Fixed half of a hidden door hinge, two a box, so 8,000 a year. It also stops the open door. Datum: the pin axis at the hinge's mid-length, with x towards the door opening.

- Pin: 4.4 across, 49 long under its head, knurled to about 4.7 over the first 6. It must grip in this part.
- The door's knuckle fills 24.5 of the length at the middle.
- The case is 0.76 sheet. Its lip has its back face 3.8 in front of the axis, from x = 8 to the neck. The neck behind the lip stands at x = 13.8 and runs back 14.2 from the lip. This part is fixed to both.
- At full opening, the door's leaf lands 8.8 from the axis, from 12 on one side of the middle to 50 on the other, with 450 N.

It lives outdoors.

The thin lip is the weak neighbour, so the leaf has to spread the stop load. A 100 mm long angle lies behind the lip and on the neck. The door's leaf lands on 62 mm of it: 450 N over 62 mm is 7.3 N/mm. The pin pulls the knuckles back with about as much, which bends their two 11 mm webs over the landing edge by 450 × 8.8 = 3960 N mm. In 1.52 mm S355, which yields at 355 MPa, they fold only at 355 × 22 × 1.52² / 4 = 4510 N mm, so they hold. Their surface yields from two thirds of that, 3010 N mm, so a full stop may set the knuckles very slightly. Its leg, 13.8 mm deep over the bend, ends just short of the neck's root.

The leaf is 1.52 mm S355. At 8,000 a year a small progressive die pays, and it cuts, curls and bends the part in one strip.

Two knuckles, each 11 mm long, are curled through 285 degrees to a 4.6 mm bore. The pin's plain part passes with 0.2 mm of play, and its knurl bites in the end knuckle, so the pin stays fixed here. Between them is a 25 mm gap, which leaves the door's knuckle 0.25 mm at each end. Bore radius plus thickness is 2.3 + 1.52 = 3.82 mm, so the web meets the lip's back face without a step. Behind the gap the angle runs on unbroken, because the door's leaf lands there.

CAD program (CadQuery, mm):

```python
"""Body leaf. Two curled knuckles on a long angle, which lies behind the lip and on the neck and stops the door."""

import math

import cadquery as cq

WIDTH = 230
SHEET = 0.76
FRAME = 19.5
HINGE_L = 47
KNUCKLE = 11
HINGE_BORE, CURL = 4.6, 285
BODY_LEAF_T, LEAF_LEG, WEB_X, WEB_L = 1.52, 13, 7.5, 100
DOOR_LEAF_T = 1.9
PIN_X = -WIDTH / 2 + SHEET + DOOR_LEAF_T + HINGE_BORE / 2


def polar(radius, angle):
    return radius * math.cos(math.radians(angle)), radius * math.sin(math.radians(angle))


bore, middle = HINGE_BORE / 2, (HINGE_BORE + BODY_LEAF_T) / 2
outer = bore + BODY_LEAF_T
leg = -WIDTH / 2 + FRAME - SHEET - BODY_LEAF_T / 2 - PIN_X

knuckle = (
    cq.Workplane("XY")
    .workplane(offset=HINGE_L / 2 - KNUCKLE)
    .moveTo(WEB_X, -outer)
    .lineTo(0, -outer)
    .threePointArc(polar(outer, 270 - CURL / 2), polar(outer, 270 - CURL))
    .lineTo(*polar(bore, 270 - CURL))
    .threePointArc(polar(bore, 270 - CURL / 2), (0, -bore))
    .lineTo(WEB_X, -bore)
    .close()
    .extrude(KNUCKLE)
)

angle = (
    cq.Workplane("XY")
    .moveTo(WEB_X, -outer)
    .lineTo(leg - middle, -outer)
    .tangentArcPoint((outer, outer))
    .lineTo(leg + BODY_LEAF_T / 2, LEAF_LEG - middle)
    .hLine(-BODY_LEAF_T)
    .lineTo(leg - BODY_LEAF_T / 2, 0)
    .tangentArcPoint((-bore, -bore))
    .lineTo(WEB_X, -bore)
    .close()
    .extrude(WEB_L / 2, both=True)
)

result = angle.union(knuckle).union(knuckle.mirror("XY"))
```
